Design the sheet from which a servo motor's stator stack, 91 mm long, is built up. All sizes are about the shaft's axis.

Outside, the ground stack is shrunk into an aluminium frame bored 81 M7. It has to keep its grip with the frame at 98 °C. Inside turns an eight-pole rotor, 46.0 mm over its band, with a gap field of 0.94 T at its peak.

The winding is three-phase: twelve coils of 20 turns, each round its own tooth, in 1.0 mm enamelled wire over a 0.2 mm slot lining. It is laid in place by a flat needle 2.2 mm wide, which enters through the slot's mouth.

A plastic ring on each end of the stack locates by three 2 mm pegs, 120° apart on a 37.4 mm radius. The same ring fits the other end turned over, which puts its pegs 60° round. We use 1,092,000 sheets a year.

At over a million a year this is a job for a progressive die, in M400-50A strip 0.5 mm thick, coated with bonding varnish.

Twelve coils mean twelve teeth. Each collects 0.94 × 0.827 × 12.3 mm of field and is 7.4 mm wide, so it runs at about 1.3 T and leaves the rest of the pitch to copper. Once the stack is ground, the yoke is 5.25 mm deep behind a tooth and 4.4 mm behind the middle of a slot.

The slot's mouth is 2.6 mm, which lets the 2.2 mm needle through. The bore of 47 mm leaves 0.5 mm round the rotor. Slot corners have 0.5 mm radii, and the bottom is rounded to 12 mm.

The die cuts the outside to 81.4 mm, and the bonded stack is ground to 81.1 mm, +0.018/0. Sheets cut to the finished 81.1 mm would leave nothing to grind, and the stack couldn't be held to that tolerance, so they carry 0.15 mm more all round. In the 81 M7 bore the ground stack grips by at least 0.1 mm, enough for 107 K of warming.

Six 2 mm holes lie behind every other tooth, where the yoke is backed by tooth steel. Each end ring uses three of them.

CAD program (FreeCAD, mm):

```python
"""Stator lamination."""

from math import cos, radians, sin, tan

import FreeCAD as App
import Part
from FreeCAD import Vector

FRAME_BORE = 81
SLOTS = 12
LAMINATION_T = 0.5
STATOR_BORE, STATOR_GRIP = 47, 0.1
GRIND_STOCK = 0.15  # left all round by the die, and ground off the bonded stack
TOOTH_W, TIP_X, YOKE_X, SLOT_MOUTH, SLOT_CORNER_R, SLOT_BOTTOM_R = 7.4, 24.5, 35.3, 2.6, 0.5, 12
PEGS = 3
PEG_R = 37.4
PEG_HOLE_D = 2
SLOT_ANGLE = 360 / SLOTS
SLOT_RADII = [SLOT_CORNER_R] * 2 + [SLOT_BOTTOM_R] + [SLOT_CORNER_R] * 2
Z = Vector(0, 0, 1)


def polar(r, angle):
    return r * cos(radians(angle)), r * sin(radians(angle))


def ring_of(r, count, start):
    return [polar(r, start + 360 * k / count) for k in range(count)]


PEG_HOLES = ring_of(PEG_R, 2 * PEGS, SLOT_ANGLE)  # each insulator takes every other one


def slot_corners(inset=0):
    """One slot about +x, from one tooth's tip round to the next one's, inset from the steel."""
    half = radians(SLOT_ANGLE / 2)
    tip_end = TIP_X * tan(half) - SLOT_MOUTH / 2 / cos(half)
    yoke, flank = YOKE_X - inset, TOOTH_W / 2 + inset
    along_tooth = [(TIP_X + inset, tip_end), (TIP_X + inset, flank), (yoke, flank)]
    turn = App.Rotation(Z, -SLOT_ANGLE / 2)
    side = [tuple(turn.multVec(Vector(x, y, 0)))[:2] for x, y in along_tooth]
    return side + [(yoke / cos(half), 0)] + [(x, -y) for x, y in reversed(side)]


def slot_outline():
    """The slot with its mouth, as (x, y, corner radius)."""
    inside = STATOR_BORE / 2 - 1.5
    return [(inside, -SLOT_MOUTH / 2, 0), *[(*p, r) for p, r in zip(slot_corners(), [0, *SLOT_RADII, 0])], (inside, SLOT_MOUTH / 2, 0)]


def rounded_face(outline):
    """A face from (x, y, corner radius) points; the first and last corners stay sharp."""
    points = [Vector(x, y, 0) for x, y, r in outline]
    edges = []
    at = points[0]
    for i in range(1, len(points) - 1):
        corner, r = points[i], outline[i][2]
        if r == 0:
            edges.append(Part.LineSegment(at, corner).toShape())
            at = corner
            continue
        back = (points[i - 1] - corner).normalize()
        ahead = (points[i + 1] - corner).normalize()
        inward = (back + ahead).normalize()
        half = back.getAngle(ahead) / 2
        start = corner + back * (r / tan(half))
        middle = corner + inward * (r / sin(half) - r)
        end = corner + ahead * (r / tan(half))
        edges.append(Part.LineSegment(at, start).toShape())
        edges.append(Part.Arc(start, middle, end).toShape())
        at = end
    edges.append(Part.LineSegment(at, points[-1]).toShape())
    edges.append(Part.LineSegment(points[-1], points[0]).toShape())
    return Part.Face(Part.Wire(edges))


slot = rounded_face(slot_outline()).extrude(Vector(0, 0, LAMINATION_T))
slots = [slot.rotated(Vector(0, 0, 0), Z, SLOT_ANGLE * (k + 0.5)) for k in range(SLOTS)]
peg_holes = [Part.makeCylinder(PEG_HOLE_D / 2, LAMINATION_T, Vector(x, y, 0)) for x, y in PEG_HOLES]

# the bore's seam is turned into a slot mouth, so that each tooth tip is one face
bore = Part.makeCylinder(STATOR_BORE / 2, LAMINATION_T).rotated(Vector(0, 0, 0), Z, SLOT_ANGLE / 2)
sheet = Part.makeCylinder((FRAME_BORE + STATOR_GRIP) / 2 + GRIND_STOCK, LAMINATION_T).cut(bore)
lamination = sheet.cut(slots + peg_holes)

result = lamination
Part.show(result)
```
